The boom of our slab lifter hangs on a single cross pin, and I want your design for it. Measured from the machine's middle, the boom's two side plates have their inner faces at 60 mm and are 15 mm thick, with 40 mm H7 bores. Because they are welded to rolled tube, the pair may come out up to 1 mm wider than 150 mm. Between them, the fixed column carries two PTFE-lined bushes of 40 mm bore, 26 mm long, centred 46 mm from the middle.

The lift cylinder can load the joint with 60 kN while the boom swings through 75 degrees. All turning must happen in the bushes, never in the side plates. The pin goes in from the right and has to come out again for service, after years in rain and stone dust. We build 300 machines a year.

Lined bushes need a hard, smooth shaft, so the pin is 42CrMo4: turned, induction hardened, ground, hard chromed and ground again. The shank is 39.95 mm for the 40 mm H7 bores: 39.91 mm of steel under chrome that is 0.02 mm thick when ground. Zinc would be the wrong coat where the pin runs in the bushes: it is soft, wears off and leaves the steel to rust. The head is chromed too, but not ground after it. The tapped hole is plugged in the bath and stays bare; threadlocker on the cap's screw keeps the water out.

Each bush passes 30 kN to a side plate whose middle is 21.5 mm further out. That is 645 N m, or 103 MPa in a 40 mm shank. Pressure in the bush is 30,000 / (40 x 26) = 29 MPa.

A 52 mm head, 5 mm thick, stops the pin on the right. Two flats on it, 43 mm apart, fit a small flag screwed to the side plate, so the pin turns with the boom. The far end is tapped M8, 18 mm deep, for a screwed cap.

The shank is 151 mm long. The cap then tightens against the pin even when the plates come out 1 mm wide, and doesn't squeeze them together.

The part in CadQuery (millimetres):

```python
"""Pivot pin. z = 0 is the head's inner face, on the outside of the right side plate, 75 mm from the machine's middle; z points left."""

import cadquery as cq

PIN_FIT = 0.05  # pins lie this much under their H7 seats, measured over the hard chrome
PITCH = {3: 0.5, 4: 0.7, 5: 0.8, 6: 1, 8: 1.25, 10: 1.5, 12: 1.75, 16: 2, 20: 2.5}  # ISO 261 coarse threads
PLATE_T = 15  # the boom's side plates
BOOM_W = 120
NOSE_Y = BOOM_W / 2
PIN_HEAD_T = 5
CAP_D = {25: 34, 30: 40, 40: 52}
PIN_FLATS = {d: d + 3 for d in CAP_D}
LONG_FORK, PIN_SPARE = 2 * (NOSE_Y + PLATE_T), 1  # the cap seats on the pin, however wide the fork's tube is rolled
LONG_PIN = LONG_FORK + PIN_SPARE
SIDES = (-1, 1)


def drilled(d, depth, z):
    """A drill's cut on the z axis, down from z."""
    return cq.Workplane("XY", origin=(0, 0, z)).circle(d / 2).extrude(-depth)


def tapped(d, depth, z):
    """A blind tapped hole's cut: the thread, and the tap drill three pitches further."""
    return drilled(d, depth, z).union(drilled(tap_drill(d), depth + 3 * PITCH[d], z))


def tap_drill(d):
    return round(d - PITCH[d] + 0.01, 1)


d = 40
length = LONG_PIN
shank, head = (d - PIN_FIT) / 2, CAP_D[d] / 2

flats = (
    cq.Workplane("XY")
    .pushPoints([(s * (PIN_FLATS[d] / 2 + head), 0) for s in SIDES])
    .rect(2 * head, 2 * head)
    .extrude(-PIN_HEAD_T)
)

result = (
    cq.Workplane("XZ")
    .polyline([
        (0, -PIN_HEAD_T),
        (head - 1, -PIN_HEAD_T),
        (head, 1 - PIN_HEAD_T),
        (head, 0),
        (shank, 0),
        (shank, length - 1),
        (shank - 1, length),
        (0, length),
    ])
    .close()
    .revolve(360, (0, 0, 0), (0, 1, 0))
    .cut(tapped(8, 18, length))
    .cut(flats)
)
```
